- Lower load floor of a hand-pushed utility cart. It stands on four castors and carries four corner columns.
- Datum: middle of the tray's length and width, level with the undersides of the castor pads, z up.
- Castor plates, 100 x 85 mm, lie against z = 0 at (±389, ±253). M8 x 50 bolts on 80 x 60 mm, heads 19 x 3.3 mm on top, clamp with 2,500 N; plate, washer and nut take 14 mm. Heads must not catch goods.
- Column faces: x = ±470 and y = ±324, 68 mm along each side. Shoulders rest at z = 88. Tongues reach down to z = 34, between 14.6 and 25.7 mm inside the faces. A 6 mm screw enters each from below, 25 mm from both faces.
- Load: 125 kg spread evenly, plus 325 N a column. Sag at most 10 mm, also over weeks.
- Edge at least 50 mm above the floor.
- Damp, oil, knocks.
- 30,000 a year.

The tray has to be a stiff floor, a socket for each column and a clamping pad for each castor in one piece. Injection-moulded polypropylene does this without paint, in a mould that opens straight up.

The floor is 4 mm thick with its top at z = 34, where the tongues end. Diagonal ribs below it are 30 mm deep at the walls and 54 mm in the middle, where bending is greatest. I expect about 8 mm of sag after creep, to be tested. The deep zone is cut off at the corners, which keeps the castor pads flat.

Each bolt passes through an 18 mm boss with ribs running through it. A recess 3.5 mm deep sinks the 3.3 mm head below the floor.

At each corner the outer wall stops at z = 88 to carry the shoulder. An inner wall, 26 mm from the column faces, closes the socket with 0.3 mm of play. The walls rise 67 mm above the floor.

The model, in build123d:

```python
"""Bottom tray."""

from math import hypot, radians, tan
from build123d import *

WALL = 4
RIB = 2.5  # at z = 0; the deepest ribs thin to 2.1 at their tips
DRAFT = 1
RIB_DRAFT = 0.5
PLAY = 0.3  # between mouldings
LENGTH = 940
WIDTH = 648
TRAY_H = 101
INSET = 10  # from the rim's edge to the wall
BOTTOM_DRAFT = 2
BEAD, ARCH_R = 11, 12  # width of the beads, and the radius where they turn down
SKIRT = 4  # the beads are hollow behind a skirt
RIM_Z = TRAY_H - WALL  # underside of the rim flange
RIB_H, CELL, RIBS = 30, (86, 64), 21  # diamond ribs: depth at the walls, diagonals, number each way
CROWN = 24  # how much deeper the ribs are under the middle of a floor
CROWN_BASE, CROWN_FLAT = (860, 590, 220), (640, 370, 145)  # length, width and corner chamfer
GATE_POST = 6  # in the middle of the ribs: the melt enters through it
PAD = 32  # how far a castor's pad reaches past its inner bolts
FLOOR_Z, FLOOR_R = RIB_H + WALL, 2
SOCKET_IN, SOCKET_WALL = 26, 3  # the bottom tray's stepped corners hold the tongues: inner side from the rim's edge, wall at its top
POST, POST_R = 68, 30  # width of a flank, outer radius
LAP = 9  # from the underside of the rim flange down to the columns' shoulders
HOLES_X, HOLES_Y = 80, 60  # standard plate for M8 bolts
BOLT_BORE = 8.6
BOLT_BOSS = 18
BOLT_IN, RECESS_D, RECESS_H = 41, 20, 3.5  # the outer bolt from the rim's edges; the heads lie below the floor
SCREW_HOLE = 6.6
FOOT_IN = 25
SHOULDER_Z = RIM_Z - LAP - FLOOR_Z
HEAD_Z = FLOOR_Z - RECESS_H
CASTOR_X, CASTOR_Y = (LENGTH - HOLES_X) / 2 - BOLT_IN, (WIDTH - HOLES_Y) / 2 - BOLT_IN
PAD_X, PAD_Y = CASTOR_X - HOLES_X / 2 - PAD, CASTOR_Y - HOLES_Y / 2 - PAD
SIDES = [(1, 1), (-1, 1), (-1, -1), (1, -1)]
CASTORS = [(i * CASTOR_X, j * CASTOR_Y) for i, j in SIDES]
BOLTS = [(x + i * HOLES_X / 2, y + j * HOLES_Y / 2) for x, y in CASTORS for i, j in SIDES]
FOOT_SCREWS = [(i * (LENGTH / 2 - FOOT_IN), j * (WIDTH / 2 - FOOT_IN)) for i, j in SIDES]
BELOW, ABOVE = (Align.CENTER, Align.CENTER, Align.MAX), (Align.CENTER, Align.CENTER, Align.MIN)
FROM_BASE = (Align.CENTER, Align.MIN)


def level(z):
    return Plane.XY.offset(z)


def lean(height, angle):
    return height * tan(radians(angle))


def tray_plan(inset, radius=POST_R):
    with BuildSketch() as plan:
        RectangleRounded(LENGTH - 2 * inset, WIDTH - 2 * inset, radius - inset)
    return plan.sketch


def corner_squares(side):
    """A square that reaches so far in from each corner of a tray."""
    with BuildSketch() as squares:
        with GridLocations(LENGTH, WIDTH, 2, 2):
            RectangleRounded(2 * side, 2 * side, FLOOR_R)
    return squares.sketch


def beads(side, width):
    """The beads of two facing walls, between the columns: a flange whose skirt turns down at both ends."""
    length = side - 2 * (POST + PLAY)
    with BuildPart() as frame:
        with BuildSketch(level(RIM_Z)) as outline:
            Rectangle(length, width)
        extrude(amount=-RIM_Z, taper=RIB_DRAFT)
        extrude(outline.sketch, amount=WALL, taper=DRAFT)
        with BuildSketch(level(RIM_Z)):
            Rectangle(length - 2 * SKIRT, width - 2 * SKIRT)
        extrude(amount=-RIM_Z, taper=-RIB_DRAFT, mode=Mode.SUBTRACT)
        with BuildSketch(Plane.XZ) as arch:
            Trapezoid(length - 2 * BEAD, TRAY_H - BEAD, 90 - RIB_DRAFT, align=FROM_BASE)
            fillet(arch.vertices().group_by(Axis.Y)[-1], ARCH_R)
        extrude(amount=LENGTH, both=True, mode=Mode.SUBTRACT)
    return frame.part


def crown():
    """The shallow mound under a floor, out of which its ribs are cored"""
    with BuildPart() as mound:
        for z, (length, width, corner) in ((0, CROWN_BASE), (-CROWN, CROWN_FLAT)):
            with BuildSketch(level(z)) as plan:
                Rectangle(length, width)
                chamfer(plan.vertices(), corner)
        loft(ruled=True)
    return mound.part


def rib_cells(inset, clear_x, clear_y):
    """The hollows between the ribs under a floor. A rib fences off each corner beyond clear_x, clear_y."""
    root, deep = RIB + 2 * lean(RIB_H, RIB_DRAFT), RIB_H + CROWN
    long, short = CELL
    with BuildPart() as cells:
        with BuildSketch() as plan:
            add(tray_plan(inset))
            with GridLocations(LENGTH, WIDTH, 2, 2):
                Rectangle(LENGTH - 2 * clear_x + RIB, WIDTH - 2 * clear_y + RIB, mode=Mode.SUBTRACT)
        extrude(amount=RIB_H, taper=RIB_DRAFT)
        extrude(plan.sketch, amount=-CROWN)
        for way in (1, -1):
            with BuildSketch(Plane((0, 0, RIB_H), x_dir=(short, way * long, 0), z_dir=(-way * long, short, 0))):
                with GridLocations(long * short / hypot(long, short), 0, RIBS, 1):
                    Trapezoid(root, deep, 90 - RIB_DRAFT, align=FROM_BASE)
            extrude(amount=LENGTH, both=True, mode=Mode.SUBTRACT)
        with Locations((0, 0, -CROWN)):
            Cone(GATE_POST / 2, GATE_POST / 2 + lean(deep, RIB_DRAFT), deep, align=ABOVE, mode=Mode.SUBTRACT)
    return cells.part


def bosses(places, d):
    with BuildPart() as posts:
        with Locations(*places):
            Cone(d / 2, d / 2 + lean(RIB_H, RIB_DRAFT), RIB_H, align=ABOVE)
    return posts.part


def bottom_room():
    """The inside of the bottom tray: bays out to the walls, and a core that steps in round the sockets."""
    with BuildPart() as room:
        with BuildSketch(level(TRAY_H)):
            add(tray_plan(INSET + WALL - lean(WALL, BOTTOM_DRAFT)))
        extrude(amount=FLOOR_Z - TRAY_H, taper=BOTTOM_DRAFT)
        with BuildSketch(level(TRAY_H)):
            add(corner_squares(POST + WALL))
        extrude(amount=-TRAY_H, taper=-RIB_DRAFT, mode=Mode.SUBTRACT)
        fillet(room.faces().sort_by(Axis.Z)[0].edges(), FLOOR_R)
        with BuildSketch(level(TRAY_H)):
            add(tray_plan(SOCKET_IN + SOCKET_WALL, BOLT_IN))
        extrude(amount=FLOOR_Z - TRAY_H, taper=DRAFT)
    return room.part


def sockets():
    """In each corner of the bottom tray, a pocket for a column's tongue, and room above the wall for its shoulder."""
    with BuildPart() as pockets:
        with BuildSketch(level(RIM_Z)):
            add(tray_plan(INSET + WALL))
        extrude(amount=FLOOR_Z - RIM_Z, taper=BOTTOM_DRAFT)
        with Locations((0, 0, FLOOR_Z + SHOULDER_Z)):
            Box(2 * LENGTH, 2 * WIDTH, LAP + WALL, align=ABOVE)
        with BuildSketch(level(TRAY_H)):
            add(corner_squares(POST + WALL - SOCKET_WALL))
        extrude(amount=-TRAY_H, taper=RIB_DRAFT, mode=Mode.INTERSECT)
        with BuildSketch(level(TRAY_H)):
            add(tray_plan(SOCKET_IN, BOLT_IN))
        extrude(amount=-TRAY_H, taper=-RIB_DRAFT, mode=Mode.SUBTRACT)
    return pockets.part


under = INSET + WALL + lean(RIM_Z - RIB_H, BOTTOM_DRAFT)
with BuildPart() as pads:  # ribs through the bolts carry each castor plate
    with BuildSketch():
        add(tray_plan(under))
        with GridLocations(LENGTH, WIDTH, 2, 2):
            Rectangle(LENGTH - 2 * PAD_X - RIB, WIDTH - 2 * PAD_Y - RIB, mode=Mode.INTERSECT)
    extrude(amount=RIB_H, taper=RIB_DRAFT)
    with BuildSketch():
        with GridLocations(2 * CASTOR_X, 0, 2, 1), GridLocations(HOLES_X / 2, 0, 3, 1):
            Rectangle(RIB, WIDTH)
    extrude(amount=RIB_H, taper=-RIB_DRAFT, mode=Mode.SUBTRACT)
    with BuildSketch():
        with GridLocations(0, 2 * CASTOR_Y, 1, 2), GridLocations(0, HOLES_Y, 1, 2):
            Rectangle(LENGTH, RIB)
    extrude(amount=RIB_H, taper=-RIB_DRAFT, mode=Mode.SUBTRACT)
with BuildPart() as tray:
    add([beads(LENGTH, WIDTH), crown()])
    add(beads(WIDTH, LENGTH), rotation=(0, 0, 90))
    with BuildSketch(level(TRAY_H)):
        add(tray_plan(INSET - lean(WALL, BOTTOM_DRAFT)))
    extrude(amount=-TRAY_H, taper=BOTTOM_DRAFT)
    add([bottom_room(), sockets(), rib_cells(under, PAD_X, PAD_Y), pads.part], mode=Mode.SUBTRACT)
    add(bosses(BOLTS, BOLT_BOSS))
    with Locations(*[(x, y, HEAD_Z) for x, y in BOLTS]):
        Cone(RECESS_D / 2 + SOCKET_WALL, RECESS_D / 2 + WALL, WALL, align=BELOW)
        Cone(RECESS_D / 2, RECESS_D / 2 + lean(WALL, DRAFT), WALL, align=ABOVE, mode=Mode.SUBTRACT)
        Cone(BOLT_BORE / 2 + lean(HEAD_Z, RIB_DRAFT), BOLT_BORE / 2, HEAD_Z, align=BELOW, mode=Mode.SUBTRACT)
    with BuildSketch(level(FLOOR_Z)):
        with Locations(*FOOT_SCREWS):
            Circle(SCREW_HOLE / 2)
    extrude(amount=-WALL, taper=-DRAFT, mode=Mode.SUBTRACT)

result = tray.part
```
